To clean the radiator of a generator set, a mechanic takes off the canopy's end panel from outside. Each corner post beside it needs something that the panel's screws can bite into.
- Datum: the post's edge at mid-height, on the panel's inner face; u toward the middle of the opening, v into the canopy, z up.
- Post: a flat face at u 0, 48 deep in v, for welding.
- Panel: four M8 screws per side, at u 17, z ±180 and ±540, driven along v. Their nuts must stay in place, as nobody can reach behind; weld nuts are 14 across flats, with a 10.5 collar that centres them in their hole.
- Room: the panel's own rims at z ±647, its foam from u 40.
- Load: the panel weighs about 15 kg, shared by eight screws, so some 18 N each.
- Warm, damp air.
- 600 a year, for left and right posts alike.

The post's face lies along the screws, so the screws need a second face square to it. A plain angle gives both. I laser-cut it from 2 mm DC01 and fold it once; for 18 N a screw that is ample. Bare DC01 would rust in the damp air, so the angle is painted together with the post, after welding.

Both legs are 34 mm. One is welded to the post and stays within its 48 mm. The other lies behind the panel, with the holes in its middle, 17 mm from the heel. A 14 mm weld nut then sits on flat metal, clear of the bend, and the leg ends 6 mm short of the panel's foam.

The angle is 1,132 mm long, 26 mm beyond the outer screws, and stops well before the panel's top and bottom rims. The holes are 10.6 mm, so that the weld nut's 10.5 mm collar drops in and centres it. The usual 9 mm hole clears an M8 screw but is 1.5 mm too small for the collar, and the nut can't seat.

The hole pattern is the same from either end. Turned upside down, the angle fits the other post, so one part serves both sides.

The part in OpenSCAD (millimetres):

```openscad
// End cleat, lying on the leg that goes behind the panel.
// The origin is the brief's datum; u runs along -x, v along z, and the brief's height along y.

$fn = 96;

WIDTH = 1100;
NUT_HOLE = 10.6;  // takes the 10.5 collar of an M8 weld nut, DIN 929
SKIN = 2;
CORNER_W = 165;
END_W = WIDTH - 2 * CORNER_W;
END_SCREWS = [-540, -180, 180, 540];
LOUVRE_SCREWS = 736;
CLEAT_END = 26;
CLEAT_W = 34;
CLEAT_HOLE_IN = (END_W - LOUVRE_SCREWS) / 2;
eps = 0.01;

// Points of an arc from angle a to angle b.
function arc(centre, r, a, b, steps = $fn / 4) =
    [for (i = [0 : steps]) let (w = a + (b - a) * i / steps) centre + r * [cos(w), sin(w)]];

// Holes up through the plate from each point.
module drill(d, points, depth) {
    for (p = points)
        translate([p[0], p[1], -eps])
            cylinder(d = d, h = depth + 2 * eps);
}

// The section of a folded sheet: a leg along -x and a leg up, with the outside corner at the origin.
// The inside radius is t.
module folded(t, leg) {
    bend = [-2 * t, 2 * t];
    polygon(concat(
        [[-leg, 0]],
        arc(bend, 2 * t, -90, 0),
        [[0, leg], [-t, leg]],
        arc(bend, t, 0, -90),
        [[-leg, t]]
    ));
}

module angle(leg, end, hole, inset, along) {
    difference() {
        rotate([90, 0, 0])
            linear_extrude(height = 2 * (max(along) + end), center = true)
                folded(SKIN, leg);
        drill(hole, [for (y = along) [-inset, y]], SKIN);
    }
}

angle(leg = CLEAT_W, end = CLEAT_END, hole = NUT_HOLE, inset = CLEAT_HOLE_IN, along = END_SCREWS);
```
